A drone's battery box is lowered by hand between two ribs and needs something to stand on. The box weighs 13 kg, and a hard landing presses it down with 7 g, or 890 N.

Datum: X 0 midway between the ribs, Y 0 on the aircraft's centreline, Z 0 at the box's underside.
- Each rib is 8 mm thick and ends in two feet at Z 0, centred at X ±118.5, Y 132 and 206, with M5 threads from below.
- The box covers at most X ±114, Y 120 to 232. Keys on the ribs, from Z 16 up, hold it in Y.
- It drains through its floor at X ±70, Y 176.
- The ground is at Z -26; keep 15 mm of clearance.

Two per aircraft, 200 a year, used in rain.

With only 11 mm to spare below the box, a flat sheet under the ribs' feet is the natural tray. It is 2 mm 5052, laser cut, with one edge bent up on the brake.

The box's stiff ends rest within about 15 mm of the screws, so the sheet hardly works as a beam between the ribs. The load's centre at Y 176 lies nearer the outer feet: they take 60% of 890 N, about 265 N per M5 screw.

The bent lip stands along the outer edge, 22 mm high with its inner face at Y 232, and stiffens the sheet there. Three rounded openings save weight, and the outer two lie under the drains. The ears reach X ±125.5, past the feet, while the lip is only as long as the box.

The part in build123d (millimetres):

```python
"""Battery tray. Z 0 here is the sheet's underside, 2 mm below the brief's datum."""

import math
from functools import cache
from build123d import *

CLEAR = {3: 3.4, 4: 4.5, 5: 5.5, 6: 6.6}
BOX_X = 73
BOX_Y = 176
BOX_L = 228
BOX_PLAY = 0.5
BOX_W = 112
RIB_T = 8
TRAY_SCREWS = (132, 206)
TRAY_T, TRAY_LIP, TRAY_BEND_R, TRAY_FROM = 2, 22, 2, 112
RIB_X = (BOX_X - BOX_L / 2 - BOX_PLAY - RIB_T, BOX_X + BOX_L / 2 + BOX_PLAY)  # forward faces
CUT = Mode.SUBTRACT


def outline(points):
    """A face through (x, y) corners; a third number rounds that corner."""
    face = Face(Wire.make_polygon([p[:2] for p in points]))
    for r in sorted({p[2] for p in points if len(p) == 3}):
        face = face.fillet_2d(r, [v for v in face.vertices() if any(math.dist((v.X, v.Y), p[:2]) < 1e-6 for p in points if p[2:] == (r,))])
    return face if face.normal_at().Z > 0 else -face


def prism(face, start, end, plane=Plane.XY, mode=Mode.ADD):
    extrude(plane.offset(start) * face, end - start, dir=plane.z_dir, mode=mode)


def rectangle(x0, x1, y0, y1, r=0):
    return outline([(x, y, r) if r else (x, y) for x, y in ((x0, y0), (x1, y0), (x1, y1), (x0, y1))])


RIB_SPAN = RIB_X[1] - RIB_X[0]
TRAY_EDGE = BOX_Y + BOX_W / 2  # inner face of the lip


def tray_floor(edge):
    """The tray's flat, out to y = edge: two ears lie under the ribs' feet."""
    ear, lip = (RIB_SPAN + RIB_T) / 2 + 3, BOX_L / 2
    with BuildSketch(mode=Mode.PRIVATE) as sketch:
        half = [(ear, TRAY_FROM, 5), (ear, TRAY_SCREWS[1] + 10, 4), (lip, TRAY_SCREWS[1] + 10, 2), (lip, edge)]
        add(outline(half + [(-p[0], *p[1:]) for p in reversed(half)]))
        add([rectangle(*x, TRAY_FROM + 22, TRAY_EDGE - 22, 12) for x in ((-96, -44), (-32, 32), (44, 96))], mode=CUT)
        with Locations(*[(side * RIB_SPAN / 2, y) for side in (-1, 1) for y in TRAY_SCREWS]):
            Circle(CLEAR[5] / 2, mode=CUT)
    return sketch.face()


@cache
def make_battery_tray():
    start = TRAY_EDGE - TRAY_BEND_R
    with BuildPart() as part:
        prism(tray_floor(start), 0, TRAY_T)
        prism(outline([(start - 1, 0), (TRAY_EDGE + TRAY_T, 0, TRAY_BEND_R + TRAY_T), (TRAY_EDGE + TRAY_T, TRAY_LIP), (TRAY_EDGE, TRAY_LIP), (TRAY_EDGE, TRAY_T, TRAY_BEND_R), (start - 1, TRAY_T)]),
              -BOX_L / 2, BOX_L / 2, Plane.YZ)
    return part.part


result = make_battery_tray()
```
